- Covers the outer side of a humanoid robot's knee, where a 39 mm opening gives access to the joint's screws.
- Datum: the flat outer face of the knee's metal cheek, centred on the joint. The cheek is round there, 81 mm across, with a 2 mm rounded edge; the cover should not reach past it.
- Fixing points: four M3 threads, 7.5 mm deep, at radius 28, at 45, 135, 225 and 315°.
- The robot sometimes falls or lies on this side, with up to its whole weight of 245 N on the cover, and slides on the floor.
- It is taken off for service with a hand tool and must go back on many times.
- Indoors; visible, in the robot's colour.
- 6,000 a year, alike for left and right.

This is a bumper as much as a lid, so it is a solid disc of tough PC-ABS. The colour goes right through, and scratches from the floor don't show metal. It is flat on the back and moulded in a plain two-part tool that parts at the rim.

At 79 mm across it covers the cheek's flat face and ends over its rounded edge. It is 4 mm thick over the middle and thins from radius 32.5 out to a low rim, so that it slides over an obstacle and isn't caught by it.

Four countersunk M3 screws hold it, since glue would not survive repeated service. Their heads sit in pockets 1 mm below the face, out of reach of the floor. About 1.3 mm of plastic is left under each countersink, backed by the cheek. The pockets widen outward, so they release from the mould.

The model, in CadQuery:

```python
"""Knee disc."""

import cadquery as cq

CLEAR = {2: 2.2, 3: 3.4, 4: 4.5}
DRAFT = 2
SUNK_HEAD = {CLEAR[d]: 2.24 * d for d in (3, 4)}  # ISO 10642, by the hole

BARREL_R = 40.5

KNEE_DISC_T, KNEE_DISC_SEAT = 4, 3  # the screws lie in counterbores

disc = (
    cq.Workplane("XZ")
    .polyline([(0, 0), (BARREL_R - 1, 0), (BARREL_R - 1.3, 1.2), (BARREL_R - 4, 3), (BARREL_R - 8, KNEE_DISC_T), (0, KNEE_DISC_T)])
    .close()
    .revolve(360, (0, 0, 0), (0, 1, 0))
)

seat = cq.Workplane("XY", origin=(0, 0, KNEE_DISC_SEAT))
counterbores = seat.polarArray(28, 45, 360, 4).circle(3.7).extrude(2, taper=-2 * DRAFT)

result = (
    disc.cut(counterbores)
    .copyWorkplane(seat)
    .polarArray(28, 45, 360, 4)
    .cskHole(CLEAR[3], SUNK_HEAD[CLEAR[3]], 90)
)
```
